Cooling air enters a drone's right cheek through thirteen 8 mm hexagonal vents backed by mesh, and rain driven in with it must not reach the electronics. This piece sits behind the mesh, on a flat panel that slopes back 41° from straight across. Measured in the panel, outward from the inboard edge and up from the lowest point, its seat has corners at (0, 46), (0, 61), (19, 78), (61, 94), (74, 94), (74, 27), (49, 0) and (19, 0) mm; the lowest vent is centred 7 mm up. It goes in from straight behind, and 60 a year are needed.

Water and air have to part, so the piece is a shallow tray with its open side to the vents. Drops hit the back wall and run down; air turns and leaves over the top. The wall's face stands 6.8 mm behind the mesh. The rim is complete below 48 mm and forms a gutter there, and its floor lies just under the lowest vent, so caught water drains out the way it came. Above that height the rim is cut away along the inboard and sloping upper edges, for the air.

The sides run straight aft, not square to the panel, because the piece is pushed in from behind. Its outline stays 0.3 mm inside the seat. The slanted sides and odd outline would need a costly mould for 60 pieces, so it is sintered in PA12 and bonded to the mesh. The back wall and the floor are 1.2 mm thick; the rim is 1.2 mm wide measured in the panel, but the slant thins its upright sides to 0.9 mm, which can still be sintered.

The part in build123d (millimetres):

```python
"""Right baffle. Outward is -x and up is +y: the seat's inboard edge lies at x = -4 and its lowest point at y = 297. The open side lies on z = 0, against the mesh."""

from build123d import *

SEAM = 0.3
NOSE_Y = -245
NOSE_TIP, BROW_TOP, BROW_END = (46, NOSE_Y, 362), (76, -210, 420), (156, -160, 388)
MESH = [(49, 358), (63, 375), (95, 391), (105, 391), (105, 324), (86, 297), (63, 297), (49, 343)]
BAFFLE_H = 8
BAFFLE_T = 1.2
GUTTER_Z = 345
ADD = Mode.ADD
CUT = Mode.SUBTRACT


def block(xs, ys, zs, mode=ADD):
    with Locations(tuple(sum(ends) / 2 for ends in (xs, ys, zs))):
        Box(*(abs(b - a) for a, b in (xs, ys, zs)), mode=mode)


def outline(points, plane=Plane.XY, corner=0, inset=0):
    twice_area = sum(a[0] * b[1] - b[0] * a[1] for a, b in zip(points, [*points[1:], points[0]]))
    with BuildSketch(plane) as sketch:
        Polygon(*(points if twice_area > 0 else points[::-1]), align=None)
        if inset:
            offset(amount=-inset, kind=Kind.INTERSECTION)
        if corner:
            fillet(sketch.vertices(), corner)
    return sketch.sketch


def on_facet(a, b, c):
    """Gives the point of the facet through a, b and c that lies at x and z."""
    n = (Vector(b) - Vector(a)).cross(Vector(c) - Vector(a))
    return lambda x, z: (x, a[1] - (n.X * (x - a[0]) + n.Z * (z - a[2])) / n.Y, z)


brow = on_facet(NOSE_TIP, BROW_TOP, BROW_END)
CHEEK_TOP = brow(109, 403)
cheek = on_facet(NOSE_TIP, CHEEK_TOP, (*NOSE_TIP[:2], 0))
CHEEK_WAY = (Vector(cheek(109, 0)) - Vector(cheek(46, 0))).normalized()


def on_cheek(points):
    return [((x - NOSE_TIP[0]) / CHEEK_WAY.X, z) for x, z in points]


def make_left_baffle():
    """A wall straight behind the vents with a gutter under it: rain runs out of the lowest vent, air passes over the top"""
    shape, aft = on_cheek(MESH), (CHEEK_WAY.Y, 0, -CHEEK_WAY.X)
    with BuildPart() as baffle:
        extrude(outline(shape, inset=SEAM), BAFFLE_H / CHEEK_WAY.X, dir=aft)
        extrude(outline(shape, inset=SEAM + BAFFLE_T), (BAFFLE_H - BAFFLE_T) / CHEEK_WAY.X, dir=aft, mode=CUT)
        block((0, shape[2][0]), (GUTTER_Z, shape[2][1]), (0, BAFFLE_T - BAFFLE_H), CUT)
    return baffle.part


with BuildPart() as baffle:
    add(make_left_baffle())
    mirror(about=Plane.YZ, mode=Mode.REPLACE)

result = baffle.part
```
